An optical sensor looks up through the deck of a pallet cart to see whether a pallet is there. The deck has an opening of 40 × 20 mm for it, with an M4 thread 33 mm to each side of its centre, on the long axis. Your part closes the opening down to what the sensor needs. The sensor's two lenses, each 9 mm across, lie 13 mm apart on that same axis, 12 mm under the deck's top face when the deck is down. The boards of a carried pallet lie 8 mm above that face. Dust and splinters fall on it all day. There is no load to carry. We need 400 a year.

A flat plate of DC01, 2 mm thick, laser cut and powder coated, is enough, as it carries nothing. It measures 80 × 50 mm, so it overlaps the opening by 15 mm or more all round, and has corners of 3 mm radius.

Two M4 button screws hold it through 4.5 mm holes, 66 mm apart. With their heads it stands about 4 mm high, half of the room under the pallet.

The slot is 34 × 14 mm. The lenses span 22 × 9 mm, so it leaves 6 mm at each end and 2.5 mm at each side. It stays open: a window would collect dust just as the lenses do, and could also throw the sensor's own light back at it. So the dust falls on the lenses, as they face up under the slot. They must be wiped from time to time, with a swab through the slot while the deck is down; they then lie 14 mm under the plate's top.

CAD program (CadQuery, mm):

```python
"""Sight plate."""

import cadquery as cq

CLEAR = {3: 3.4, 4: 4.5, 5: 5.5, 6: 6.6, 8: 9, 10: 11, 12: 13.5}  # clearance holes, ISO 273
SIGHT_PLATE = (80, 50)
SIGHT_SLOT = (34, 14)
SIGHT_SCREWS = 66
SIGHT_T = 2


result = (
    cq.Workplane("XY")
    .box(*SIGHT_PLATE, SIGHT_T, centered=(True, True, False))
    .edges("|Z")
    .fillet(3)
    .cut(cq.Workplane("XY").slot2D(*SIGHT_SLOT).extrude(SIGHT_T))
    .cut(
        cq.Workplane("XY")
        .pushPoints([(-SIGHT_SCREWS / 2, 0), (SIGHT_SCREWS / 2, 0)])
        .circle(CLEAR[4] / 2)
        .extrude(SIGHT_T)
    )
)
```
